Under and beside the main board of a power supply, something must keep parts at 400 V from the earthed steel tray.

Tray, from its left front bottom corner (x right, y back, z up): floor's top z 1, left wall's inner face x 1.8, right wall's x 85, inside corners of radius 1. The board spans y 33 to 193 with its underside at z 5, and its 12 V tongue runs on through the rear grille to y 206; leads stick out 1 mm below, a taped choke at 400 V 1.7 mm, and two live screw heads 2.4 mm. Header pins reach x 3.75 at z 9.6. Steel must be 2.5 mm away wherever nothing insulates.

Obstacles: 4.2 mm posts at (7.5, 38), (79, 48.5), (7.5, 189) and (79, 189); 4 mm screw collars on the left wall at y 69 and 183, z 11; a 40 x 8 heat pad on the floor at (61, 160), which must touch steel; a latch at the left above z 7, to y 51.5. The lid's flange slides down inside the right wall to z 26.5. The rear grille starts at y 194.2. One per unit, 300,000 a year.

The leads clear the floor by 3 mm, but the choke comes within 2.3 mm of it, the live screw heads within 1.6 mm, and the header pins within 1.95 mm of the left wall, so a real barrier is needed there. One sheet of 0.4 mm flame-retardant polycarbonate film, cut on a steel-rule die and folded hot into a trough, covers floor and both walls. Its outer fold radius of 1 mm beds into the tray's corners.

The walls end at z 26, just below the lid's flange, which would otherwise push the film down as the lid closes. The trough runs from y 31 to 194, past both ends of the board save for the tongue, which carries no 400 V. At the left front its wall drops to z 6.5 to leave the latch free.

Holes of 4.6 mm clear the posts and the screw collars. A 41 x 9 window lets the heat pad sit on bare steel. The film needs no fixing of its own: posts and collars locate it, and the board shuts it in.

CAD program (FreeCAD, mm):

```python
"""Liner."""

import FreeCAD as App
import Part
from FreeCAD import Vector

WIDTH = 86
HEIGHT = 38.5
BASE_T, COVER_T = 1, 0.8  # each sheet's inside bend radius is its thickness
LOW_WALL, TALL_WALL_Y = 6.5, 53  # the base's left wall ducks under the latch
LEFT_SCREWS, LEFT_SCREW_Z = (69, 183), 11
BOARD_Z = 5
LINER_T = 0.4
LINER_H = 26
GAP_PAD, GAP_PAD_AT = (40, 8), (61, 160)  # leads the rectifier's heat into the floor
BOARD_Y = (33, 193)
POSTS = [(7.5, 38), (79, 48.5), (7.5, 189), (79, 189)]

X, Y, Z = Vector(1, 0, 0), Vector(0, 1, 0), Vector(0, 0, 1)


def edges_along(shape, axis):
    return [e for e in shape.Edges if abs(e.tangentAt(e.FirstParameter).dot(axis)) > 0.99]


def round_bottom(box, radius):
    edges = [e for e in edges_along(box, Y) if e.CenterOfMass.z < LINER_H / 2]
    return box.makeFillet(radius, edges)


t, left, right = LINER_T, COVER_T + BASE_T + LINER_T / 2, WIDTH - BASE_T - LINER_T / 2
start = BOARD_Y[0] - 2
length = BOARD_Y[1] + 1 - start

# The bent sheet: a rounded trough, open at the top and both ends
inside = Part.makeBox(
    right - left - t, length, LINER_H - BASE_T - t, Vector(left + t / 2, start, BASE_T + t)
)
inside = round_bottom(inside, BASE_T - t)
liner = Part.makeBox(
    right - left + t, length, LINER_H - BASE_T, Vector(left - t / 2, start, BASE_T)
)
liner = round_bottom(liner, BASE_T).cut(inside)

# Left wall: the latch's notch and the screw holes
notch = Part.makeBox(left + t, TALL_WALL_Y, HEIGHT - LOW_WALL, Vector(0, 0, LOW_WALL))
notch = notch.makeFillet(1, edges_along(notch, X))
screws = [Part.makeCylinder(2.3, left + t, Vector(0, y, LEFT_SCREW_Z), X) for y in LEFT_SCREWS]

# Floor: the posts' holes and the gap pad's window
posts = [Part.makeCylinder(2.3, BOARD_Z, Vector(x, y, 0)) for x, y in POSTS]
window_x, window_y = GAP_PAD[0] + 1, GAP_PAD[1] + 1
window = Part.makeBox(
    window_x,
    window_y,
    BOARD_Z,
    Vector(GAP_PAD_AT[0] - window_x / 2, GAP_PAD_AT[1] - window_y / 2, 0),
)
window = window.makeFillet(1, edges_along(window, Z))

result = liner
for cutter in [notch, *screws, *posts, window]:
    result = result.cut(cutter)
Part.show(result)
```
